At one end of a two-cell battery bay, each AA cell meets its own contact. One pattern serves both: one touches a plus nip, the other carries a soldered spring, 8 mm across. Datum: the contact's back plane; heights from the box's underside; sideways from the cell's axis.

- Cell axis at height 8.55. The nip is at least 1.0 mm high and about 5 across.
- Plastic ribs leave a slot 0.3 mm thick and 12.8 wide, closed at height 15.5. In front, ribs stand 1.04 mm proud of the contact near its side edges, where the cell's shoulder could strike them.
- Behind, a wall from 1.1 to 2.1 mm back ends at height 3.5. A floor closes the box below, at height 1.3. It carries a switch and goes in from below after the contact; the switch's nearest strip passes the tab 2.56 mm back.
- On the bay's outer side a tongue of the battery door passes under the plate, 3.95 to 5.75 mm from the cell's axis and up to height 2.4.
- A 0.6 mm wire is soldered on behind that wall's near face.
- 0.53 A at most. 100,000 a year.

The slot asks for a flat plate of 0.3 mm, and mild steel with nickel is cheap, solders well and carries half an ampere easily. The plate is 12.4 mm wide and runs from height 2.6 to 15.5, with its lower corners cut off. That leaves 0.2 mm above the door's tongue.

A flat plate would fail with a short nip: at 1.0 mm the cell's shoulder would meet the ribs first. So a dimple 0.6 mm high and 2 mm across is pressed at the cell's axis. The shoulder then stays more than 0.5 mm off the ribs.

The wire has to get past the wall behind. A tab 2.4 mm wide folds back at the bottom and runs under it, between heights 1.4 and 1.7. It reaches 2.3 mm back, 0.26 mm short of the switch's strip, with a 0.8 mm eye for the wire. The floor lies 0.1 mm below the tab, so once the box is closed the contact cannot drop out of its slot. The wire must therefore lie on top of the tab: if its end or the solder stands out more than 0.1 mm below the eye, the box will not close. It must also leave the tab sideways: led straight back, it would be caught by the switch's strip as the floor goes in.

The part in CadQuery (millimetres):

```python
"""End contact. Its back lies on z = 0 and it faces the cell along +z; y is the height in the box, and x = 0 is at the cell's axis.
The solder tab passes under the wall behind, and the floor keeps the contact in"""

import cadquery as cq

FLOOR = 1.3
BOX_PLAY = 0.1
CELL_Z = 8.55
CONTACT_T, CONTACT_TOP, CONTACT_BOTTOM, CONTACT_W, CONTACT_CORNER, CONTACT_BEND = 0.3, 15.5, 2.6, 12.4, 0.5, 0.3
DIMPLE_D, DIMPLE_H = 2, 0.6  # meets the shortest nip while the cell's shoulder is still 0.5 off the ribs in front
CONTACT_CHAMFER = 2
TAB_W, TAB_L, SOLDER_HOLE = 2.4, 2, 0.8  # the tabs end short of the switch, which comes in past them


def dimple(d, h, z):
    """One side of an emboss: a flat top, d across and h high, with walls at 45 degrees."""
    return cq.Workplane(obj=cq.Solid.makeCone(d / 2 + h, d / 2, h)).translate((0, CELL_Z, z))


TAB_START, TAB_FOOT = CONTACT_BOTTOM + CONTACT_BEND, FLOOR + BOX_PLAY + CONTACT_T + CONTACT_BEND
TAB_EYE = CONTACT_BEND + TAB_L - SOLDER_HOLE

plate = (
    cq.Workplane("XY", origin=(0, CONTACT_BOTTOM, 0))
    .box(CONTACT_W, CONTACT_TOP - CONTACT_BOTTOM, CONTACT_T, centered=(True, False, False))
    .edges("|Z").edges("<Y").chamfer(CONTACT_CHAMFER)
    .edges("|Z").fillet(CONTACT_CORNER)
    .union(dimple(DIMPLE_D, DIMPLE_H, CONTACT_T))
    .cut(dimple(DIMPLE_D, DIMPLE_H, 0))
)

tab = (
    cq.Workplane("YZ")
    .moveTo(TAB_START, 0)
    .lineTo(TAB_FOOT, 0)
    .tangentArcPoint((-CONTACT_BEND, -CONTACT_BEND))
    .vLine(-TAB_L)
    .hLine(-CONTACT_T)
    .vLine(TAB_L)
    .tangentArcPoint((CONTACT_BEND + CONTACT_T, CONTACT_BEND + CONTACT_T))
    .lineTo(TAB_START, CONTACT_T)
    .close()
    .extrude(TAB_W / 2, both=True)
)

solder_hole = (
    cq.Workplane("XZ", origin=(0, FLOOR, -TAB_EYE))
    .circle(SOLDER_HOLE / 2)
    .extrude(-1)
)

result = plate.union(tab).cut(solder_hole)
```
